A small humanoid's head needs a face that covers its camera and servo and nods with them. Measure from the nod axis: x from the midline, y to the rear, z up.

- It mounts on four studs, tapped M1.6, whose ends are at x ±16.8, y ±7.7, z 23.9.
- The camera's lens, 7.4 mm across, is at x 0, z 13.4, and its front at y −21.4. It must see out freely.
- Nod: 30 degrees each way. What stays still below: a lamp 4.8 mm across on the midline at z −10.2, its tip at y −16.1, its ring 7.4 across to y −15.1, and a servo top at z −17.5.
- A servo lead leaves sideways along the axis on the right.
- The neck bracket's screw heads reach x ±16.2. On its right side the head of a cable tie reaches 17.6 from the midline, at y 5.1 to 6.9 and up to z −9.3; it doesn't nod.
- Pupils push at it: up to 0.70 N m about the axis.
- Yearly need: 100, with no tooling of its own.

The nod fixes the front. With its outside 21.8 mm ahead of the axis and the chin 7 mm below it, the face passes in front of the lamp's ring at 30 degrees with about 0.6 mm to spare. The chin then reaches 21.8 x sin 30 + 7 x cos 30 = 17.0 mm down, 0.5 mm above the servo. The lens ends 0.4 mm behind the surface, in an 8 mm hole.

A U of 1.2 mm 5052, open to the rear, does this with a laser blank and three bends. Its cheeks stand 16.9 mm from the midline inside, clear of the neck's screw heads, and taper toward the back, so that the right one passes about 1 mm over the tie's head in the backward nod. An arch of 9 mm radius in the right cheek frees the lead.

A 2.2 mm visor slit runs round the front at lens height, and a small crest is bent from the top edge. The slit would part brow from jaw on the brake, so a bridge at the lens holds them until the hole is drilled.

The model, in FreeCAD:

```python
"""Face plate. A U open to the back, with the visor's slit round its front and a crest bent out of its top edge.
Here z counts from the floor under the standing robot; the nod axis lies at z = HEAD_Z, 319."""

import FreeCAD as App
import Part
from FreeCAD import Vector
from math import cos, radians, sin

T = 1.2  # covers and torso frames
BEND = 2 * T
CLEAR_M16 = 1.8
SERVO_L = 35.8
SERVO_W = 19.6
HALF = SERVO_W / 2
TAIL = SERVO_L - HALF
CASE = 11  # the faces that brackets seat on
FIT = 0.1  # a side, in every U that goes over a case; each U is bent to a gauge block within 0.1, and its screws draw it shut
SEAT = CASE + FIT
CORNER_INSET = 2.1
SIDE_HOLE, TAIL_HOLE = HALF - CORNER_INSET, TAIL - CORNER_INSET
TAIL_HOLES = [(-SIDE_HOLE, TAIL_HOLE), (SIDE_HOLE, TAIL_HOLE)]
HORN = 14
NECK_REACH = 16
SHOULDER_Z = 289
HEAD_Z = SHOULDER_Z + HORN + NECK_REACH
HEIGHT = 354
BROW_ANGLE = 60
FACE_Y = -21.8  # in the deepest nod the chin passes in front of the lamp and its bezel
CHIN_Z, FACE_GAP = 312, 4.5
FACE_X = SEAT + T + FACE_GAP + FIT + T
LEAD_ARCH = 9  # in the right cheek, round the head servo's lead
FACE_BACK, JAW_Y, NAPE_Z, CROWN_Z, NAPE_R = 12, -14, 315.5, 348, 3  # the face's cheeks taper toward the back
LENS_Z, LENS_HOLE, VISOR_H, VISOR_END = 332.4, 8, 2.2, -9
CREST_Z, CREST_W, CREST_L, NOTCH_W = 349, 12, 4, (14.4, 17)
X, Y, Z = Vector(1, 0, 0), Vector(0, 1, 0), Vector(0, 0, 1)


def flange(root, along, toward, length, angle=90, t=T):
    """Section of a bend and the straight after it. The sheet's outside runs along to root and there turns toward."""
    turn = radians(angle)

    def at(radius, a, on=0):
        """The point at angle a of the bend, or that far on along the straight."""
        return (root + along * (radius * sin(a) + on * cos(a))
                + toward * (2 * t - radius * cos(a) + on * sin(a)))

    outer, inner = at(2 * t, turn), at(t, turn)
    edges = [
        Part.Arc(at(2 * t, 0), at(2 * t, turn / 2), outer).toShape(),
        Part.LineSegment(outer, at(2 * t, turn, length)).toShape(),
        Part.LineSegment(at(2 * t, turn, length), at(t, turn, length)).toShape(),
        Part.LineSegment(at(t, turn, length), inner).toShape(),
        Part.Arc(inner, at(t, turn / 2), at(t, 0)).toShape(),
        Part.LineSegment(at(t, 0), at(2 * t, 0)).toShape(),
    ]
    return Part.Face(Part.Wire(edges))


root = FACE_X - BEND
piece = Part.makeBox(2 * root, T, HEIGHT - CHIN_Z, Vector(-root, FACE_Y, CHIN_Z))
cheeks = [
    flange(Vector(side * root, FACE_Y, CHIN_Z), X * side, Y, FACE_BACK - FACE_Y - BEND).extrude(Z * (HEIGHT - CHIN_Z))
    for side in (-1, 1)
]
piece = piece.multiFuse(cheeks).removeSplitter()

outline = [(FACE_Y, CHIN_Z), (JAW_Y, CHIN_Z), (FACE_BACK, NAPE_Z), (FACE_BACK, CROWN_Z), (JAW_Y, HEIGHT), (FACE_Y, HEIGHT)]
points = [Vector(-2 * FACE_X, y, z) for y, z in outline]
profile = Part.Face(Part.makePolygon(points + points[:1])).extrude(X * (4 * FACE_X))
back_edges = [e for e in profile.Edges
              if abs(e.CenterOfMass.y - FACE_BACK) < 0.01 and abs(e.CenterOfMass.x) < 0.01]
profile = profile.makeFillet(NAPE_R, back_edges)
piece = piece.common(profile)

# the visor's slit, open to the front and round at its ends
low, high = LENS_Z - VISOR_H / 2, LENS_Z + VISOR_H / 2
slit_y = VISOR_END - VISOR_H / 2
a, b, c, d = [Vector(-2 * FACE_X, y, z)
              for y, z in ((slit_y, high), (FACE_Y - T, high), (FACE_Y - T, low), (slit_y, low))]
visor = Part.Face(Part.Wire([
    Part.LineSegment(a, b).toShape(),
    Part.LineSegment(b, c).toShape(),
    Part.LineSegment(c, d).toShape(),
    Part.Arc(d, Vector(-2 * FACE_X, VISOR_END, LENS_Z), a).toShape(),
])).extrude(X * (4 * FACE_X))
holes = [Part.makeCylinder(CLEAR_M16 / 2, 4 * FACE_X, Vector(-2 * FACE_X, y, HEAD_Z + z), X) for y, z in TAIL_HOLES]
piece = piece.cut([visor] + holes)

arch = Part.makeCylinder(LEAD_ARCH, T, Vector(T - FACE_X, 0, HEAD_Z), Vector(-1, 0, 0))
piece = piece.cut(arch)

lens = Part.makeCylinder(LENS_HOLE / 2, T, Vector(0, FACE_Y, LENS_Z), Y)
low, high = (width / 2 for width in NOTCH_W)
points = [Vector(x, FACE_Y, z) for x, z in ((-low, CREST_Z), (low, CREST_Z), (high, HEIGHT), (-high, HEIGHT))]
notch = Part.Face(Part.makePolygon(points + points[:1])).extrude(Y * T)
piece = piece.cut([lens, notch])

stem = Part.makeBox(CREST_W, T, T / 2, Vector(-CREST_W / 2, FACE_Y, CREST_Z))
crest = flange(Vector(-CREST_W / 2, FACE_Y, CREST_Z + T / 2), Z, Y, CREST_L, BROW_ANGLE).extrude(X * CREST_W)

result = piece.multiFuse([stem, crest]).removeSplitter()
Part.show(result)
```
